Two upright posts on each side of a mobile robot carry a deck with an arm on it. When the arm turns or stops, the posts want to lean fore and aft. This part ties a pair together; each pair gets two.

Requirements, from the middle of the part:
- Posts are 25 mm square, 320 mm between centres, with M4 threads in their inner faces at ±160 mm along and ±55 mm up.
- Upright shear between the posts: 320 N.
- One position also carries an emergency stop housing, held by four M3 screws 80 mm apart along and 108 mm apart in height. The housing is centred at 60 mm along, its screw pattern at 70 mm. The switch body behind it is up to 36 mm across and its cable must pass.
- The same part must fit at all four positions.
- 200 a year.

A flat sheet screwed to both posts carries the load as shear, with fewer pieces than a pair of diagonal rods. It is 340 × 160 mm, which covers the posts' faces to within 2.5 mm of their outer edges.

Two 110 mm holes at ±70 mm lighten it and let the switch and its cable through. Above and below each hole 25 mm of sheet remains. There 320 N acts on 2 × 50 = 100 mm², about 3 MPa on average, so 2 mm of 5052 is ample.

The post holes are 5 mm for M4, to take up the error between two posts. The 3.9 mm holes for the stop housing are repeated round both large openings. That makes the part symmetrical, so it fits any position either way round.

Laser cutting makes all of it in one operation, and the aluminium stays bare inside the body.

The model, in CadQuery:

```python
"""Side brace."""

import cadquery as cq

SIDES = (-1, 1)
CLEAR = {3: 3.4, 4: 4.5, 5: 5.5, 6: 6.6, 8: 9.0}
POST, POST_Y = 25, 160
BRACE_T, BRACE_GAP = 2, 5
SIDE_BRACE_H, SIDE_BRACE_HOLE, SIDE_BRACE_PITCH, SIDE_BRACE_SCREW_IN = 160, 110, 140, 25
WELL_SCREWS = (40, 54)


def four(x, y, centre=(0, 0)):
    return [(centre[0] + i * x, centre[1] + j * y) for i in SIDES for j in SIDES]


SIDE_BRACE_HOLES = four(POST_Y, SIDE_BRACE_H / 2 - SIDE_BRACE_SCREW_IN)
WELL_HOLES = [at for side in SIDES for at in four(*WELL_SCREWS, (side * SIDE_BRACE_PITCH / 2, 0))]  # a brace takes the emergency stop housing either way round


def make_side_brace():
    """Takes the arm's thrust and twist as shear between two body posts."""
    return (
        cq.Workplane("XY")
        .box(2 * POST_Y + POST - BRACE_GAP, SIDE_BRACE_H, BRACE_T, centered=(True, True, False))
        .edges("|Z")
        .fillet(4)
        .faces(">Z")
        .workplane(origin=(0, 0, 0))
        .pushPoints([(side * SIDE_BRACE_PITCH / 2, 0) for side in SIDES])
        .hole(SIDE_BRACE_HOLE)
        .pushPoints(SIDE_BRACE_HOLES)
        .hole(CLEAR[4] + 0.5)
        .pushPoints(WELL_HOLES)
        .hole(CLEAR[3] + 0.5)
    )


result = make_side_brace()
```
